- Joins a rack to a carriage, presses two limit switches and a slow-down switch, and meets the end stops.
- Datum: middle of the rack's seat at the front plane; x along the travel, y to the back, z up.
- Rack: hangs below z = 0 on M2 screws at x = ±30.2 mm, y = 2.5. Its peak force is 87 N, 5.9 mm below the seat.
- Carriage plate: face at y = 5, from x = -17 to 28 and from z = 1.5 up. M3 threads at x = -5.7 and 16.3, z = 6.3; 2.5 mm dowels stand out 2.5 mm at x = -13 and 23.5, z = 7.5.
- Switch rollers, 4.8 mm in diameter, at z = 2.9: free, they reach 1.7 mm behind the front plane; they must be pushed forward to it.
- Stop pads, 6.5 mm in diameter, at y = 3.5, z = 3, 112.5 mm apart; stroke 40 mm.
- Fixed parts: at y = -1 in front, z = 13 above.
- Yearly need: 100.

The stops settle the length: 112.5 mm between pads less 40 mm of stroke leaves 72.5 mm. The bar is 5 mm thick and 5.5 mm high, enough for M2 threads right through to the rack.

Each end has a ramp on its front, 4 mm long and 2.2 mm deep. A free roller reaches back 1.7 mm, so it meets the slope with 0.5 mm to spare and is lifted to the flat. The end faces keep 2.8 mm of thickness, and 87 N on 2.8 × 5.5 mm is under 6 MPa.

In the middle a tab rises to 11.5 mm and carries the joint to the carriage. The screw heads sink into 3.2 mm counterbores, since a fixed part passes 1 mm in front. The rack's pull acts 13.4 mm below the dowels; over their 36.5 mm that puts 32 N up or down on each one, square to its direct share of 44 N, so the pull loads each with 54 N. They also keep the rack parallel to the travel.

Milled 6061, anodised, gives the rollers a hard track.

The model, in build123d:

```python
"""Rack carrier. The origin and x are the brief's, but here y points up and z to the front."""

from collections import namedtuple
from build123d import *

RACK_SCREW_X = 30.2
CARRIER_T = 5
CARRIER_L = 72.5
CAM_H = 5.5
CARRIER_TAB, CARRIER_H, CARRIER_R = (-17, 27.5), 11.5, 2.5
CARRIER_SCREW_X, CARRIER_SCREW_Z = (-5.7, 16.3), 6.3
CARRIER_PIN_X, CARRIER_PIN_Z, CARRIER_PIN_IN = (-13, 23.5), 7.5, 2.5  # two dowels hold the rack parallel to the travel
RAMP_L, RAMP_H = 4, 2.2
SMALL_PIN_D = 2.5
LEAD_IN = 0.3
NY = (0, -1, 0)
PZ = (0, 0, 1)
NZ = (0, 0, -1)
SIDES = (-1, 1)
PITCH = {1.6: 0.35, 2: 0.4, 2.5: 0.45, 3: 0.5, 4: 0.7}
CLEAR = {1.6: 2, 2: 2.4, 2.5: 2.9, 3: 3.4, 4: 4.5}
CBORE_D, CBORE_H = 6, 3.2  # for an M3 socket head
SLIP = 0.05
Holes = namedtuple("Holes", "kind d depth face at blind head", defaults=(False, 0))


def pilot_of(holes):
    """Diameter and depth of the drilled hole under a thread or a reamed hole."""
    if holes.kind == "tap":
        return round(holes.d - PITCH[holes.d], 2), holes.depth + 3 * PITCH[holes.d]
    return round(holes.d - 0.2, 1), holes.depth + 1


def mouth_of(holes):
    """Width of a hole's countersink or lead-in, if it has one."""
    return holes.head or (holes.d + 2 * LEAD_IN) * (holes.kind == "ream")


def hole_shape(holes):
    r, deep = holes.d / 2, holes.depth
    wall = [(r, 0), (r, -deep), (0, -deep)]
    if holes.kind == "counterbore":
        wall[:1] = [(CBORE_D / 2, 0), (CBORE_D / 2, -holes.head), (r, -holes.head)]
    elif mouth_of(holes):
        wall[:1] = [(mouth_of(holes) / 2, 0), (r, r - mouth_of(holes) / 2)]
    if holes.blind:
        d, end = pilot_of(holes)
        wall[-1:] = [(d / 2, -deep), (d / 2, -end), (0, -end - 0.3 * d)]
    return turned([(0, 0.1), (wall[0][0], 0.1), *wall])


def turned(outline):
    with BuildPart() as part:
        with BuildSketch(Plane.XZ):
            Polygon(*outline, align=None)
        revolve(axis=Axis.Z)
    return part.part


def seats(holes, lift=0):
    """A place at the mouth of each hole, lifted along it, with z pointing out."""
    return [Plane(Vector(at) + Vector(holes.face) * lift, z_dir=holes.face).location for at in holes.at]


def cut_holes(table):
    for holes in table.values():
        shape = hole_shape(holes)
        with Locations(*seats(holes)):
            add(shape, mode=Mode.SUBTRACT)


CARRIER_HOLES = dict(
    screws=Holes("counterbore", CLEAR[3], CARRIER_T, PZ, [(x, CARRIER_SCREW_Z, 0) for x in CARRIER_SCREW_X], head=CBORE_H),
    pins=Holes("ream", SMALL_PIN_D + SLIP, CARRIER_PIN_IN + 0.3, NZ, [(x, CARRIER_PIN_Z, -CARRIER_T) for x in CARRIER_PIN_X], True),
    rack=Holes("tap", 2, CAM_H, NY, [(s * RACK_SCREW_X, 0, -CARRIER_T / 2) for s in SIDES]))


def carrier_outline():
    (left, right), end = CARRIER_TAB, CARRIER_L / 2
    with BuildSketch() as outline:
        Polygon((-end, 0), (end, 0), (end, CAM_H), (right, CAM_H), (right, CARRIER_H), (left, CARRIER_H), (left, CAM_H), (-end, CAM_H), align=None)
        fillet([outline.vertices().sort_by_distance((x, CAM_H))[0] for x in CARRIER_TAB], CARRIER_R)
    return outline.sketch


def carrier_plan():
    """The carrier from above: a ramp at each end lifts the switch rollers."""
    end = CARRIER_L / 2
    return [(-end, -CARRIER_T), (end, -CARRIER_T), (end, -RAMP_H), (end - RAMP_L, 0), (RAMP_L - end, 0), (-end, -RAMP_H)]


with BuildPart() as carrier:
    extrude(carrier_outline(), amount=-CARRIER_T)
    with BuildSketch(Plane.XZ):
        Polygon(*carrier_plan(), align=None)
    extrude(amount=-CARRIER_H, mode=Mode.INTERSECT)
    cut_holes(CARRIER_HOLES)

result = carrier.part
```
